At the end of its opening stroke an outdoor circuit breaker is stopped by two oil buffers, each struck by a peg on a swinging crank, so 1200 pegs are needed a year. The peg sits in a 12 mm hole, 78 mm from the crank's pivot, in 15.88 mm plate whose end is 24 mm wide; the buffer's flat cap is 15 mm across, and its axis lies 10.7 mm from the plate's face. Each buffer is rated at 41 J over 12.5 mm, of which 11.5 mm is used while the crank turns from about 4.5° below level to 4° above it, and this happens 10,000 times in damp air.

Mean force on the peg is 41 J/0.0125 m = 3280 N, and it acts on an overhang. At the relief beside the shoulder, 11 mm in diameter, that bends the peg with 3280 N x 11.2 mm = 37 N m, or about 280 MPa. Peaks will be higher, so I use 42CrMo4 rather than plain steel, zinc-plated.

The striking part is a plain 16 mm cylinder. The crank tilts by some 8° during the blow, and a round surface keeps line contact on the flat cap where a flat one would dig in an edge. It stands 20.2 mm out from the plate, 2 mm past the far side of the cap.

The seat is ground to 12.03 mm and pressed in; a larger one would thin the 6 mm of crank round the hole. The 16 mm shoulder bears on the plate and sets the depth. The relief lets the grinding wheel finish the seat right up to it.

The part in CadQuery (millimetres):

```python
"""Buffer striker."""

import cadquery as cq

PLATE_16 = 15.88
TIGHT = 0.03
EDGE = 0.5  # chamfer of a machined edge
BUFFER_CAP_D = 15
BOX_D = 80
BOSS_H = 15
CRANK_T = PLATE_16
OUTER = BOX_D / 2 + BOSS_H + 0.5  # where the outer cranks begin
UNDERCUT = 1  # round relief where a ground journal meets its shoulder
POST_D = 16
POST_SEAT = 12
BUFFER_Y = 98

d = POST_D
seat = POST_SEAT
length = BUFFER_Y + BUFFER_CAP_D / 2 + 2 - OUTER - 2 * CRANK_T

s = (seat + TIGHT) / 2
pin = (
    cq.Workplane("XZ")
    .moveTo(0, 0.5 - CRANK_T)
    .lineTo(s - 0.3, 0.5 - CRANK_T)
    .lineTo(s, 1.5 - CRANK_T)
    .lineTo(s, -UNDERCUT)
    .threePointArc((s - UNDERCUT / 2, -UNDERCUT / 2), (s, 0))
    .lineTo(d / 2, 0)
    .lineTo(d / 2, length - EDGE)
    .lineTo(d / 2 - EDGE, length)
    .lineTo(0, length)
    .close()
    .revolve(360, (0, 0, 0), (0, 1, 0))
)

result = pin
```
